- One of two lower links in a hand-set parallelogram that raises a sewer crawler's camera head. One runs on each side of the machine.
- Pivots: 167.5 mm apart. Each eye takes a pressed polymer bush, 7 mm outside, with an 11 mm flange.
- Datum: lower pivot, x toward the upper one, y up, with the lift folded.
- In the link's own plane, a lifting lug stands below: its rounded top reaches y = 1 at x = 63.
- A parallel link lies above, its lower edge at y = 20. The two are closest when folded.
- Load: about 20 N along the line of the pivots from the head's weight, and 150 N either way when the head is knocked.
- Wet, gritty, hosed down after use.
- 400 a year.

A straight link won't pass: any useful width on the pivot line meets the lug at y = 1. The link therefore leaves each pivot, climbs 12.5 mm within the first 15 mm, and runs parallel to the pivot line. At 13 mm wide it fills y = 6 to 19, which clears the lug by 5 mm and the upper link by 1 mm.

The crank turns an end load into bending: 150 N × 12.5 mm = 1.9 N m. On a 2 × 13 mm section that is 33 MPa, so 2 mm sheet is enough.

I cut it from 304, which stands the hosing without a coating. It is a flat profile with no bends, so the same piece serves both sides turned over. The laser cuts the outline. The two 7 mm eyes are drilled and reamed, because the bushes are pressed in.

The model, in FreeCAD:

```python
"""Front link."""

import math

import FreeCAD as App
import Part
from FreeCAD import Vector

LINK_L = 167.5
LINK_T = 2
LINK_W = 13
CRANK, CRANK_RUN = 12.5, 15
BUSH_D = 7

half_w = LINK_W / 2
bend_r = half_w + 3  # on the centre line
slope = math.atan2(CRANK, CRANK_RUN)
setback = bend_r * math.tan(slope / 2)
up = math.pi / 2

left, right = Vector(0, 0, 0), Vector(LINK_L, 0, 0)
bend_left = Vector(CRANK_RUN + setback, CRANK - bend_r, 0)
bend_right = Vector(LINK_L - CRANK_RUN - setback, CRANK - bend_r, 0)


def arc(centre, r, start, end):
    points = [centre + Vector(r * math.cos(a), r * math.sin(a), 0) for a in (start, (start + end) / 2, end)]
    return Part.Arc(*points).toShape(), points[0], points[2]


# Clockwise from the left end; straight lines join the arcs
arcs = [
    arc(left, half_w, slope + 3 * up, slope + up),
    arc(bend_left, bend_r + half_w, up + slope, up),
    arc(bend_right, bend_r + half_w, up, up - slope),
    arc(right, half_w, up - slope, -up - slope),
    arc(bend_right, bend_r - half_w, up - slope, up),
    arc(bend_left, bend_r - half_w, up, up + slope),
]
edges = []
for i, (edge, start, end) in enumerate(arcs):
    next_start = arcs[(i + 1) % len(arcs)][1]
    edges += [edge, Part.LineSegment(end, next_start).toShape()]

link = Part.Face(Part.Wire(edges)).extrude(Vector(0, 0, LINK_T))
for point in (left, right):
    link = link.cut(Part.makeCylinder(BUSH_D / 2, LINK_T, point))

result = link
Part.show(result)
```
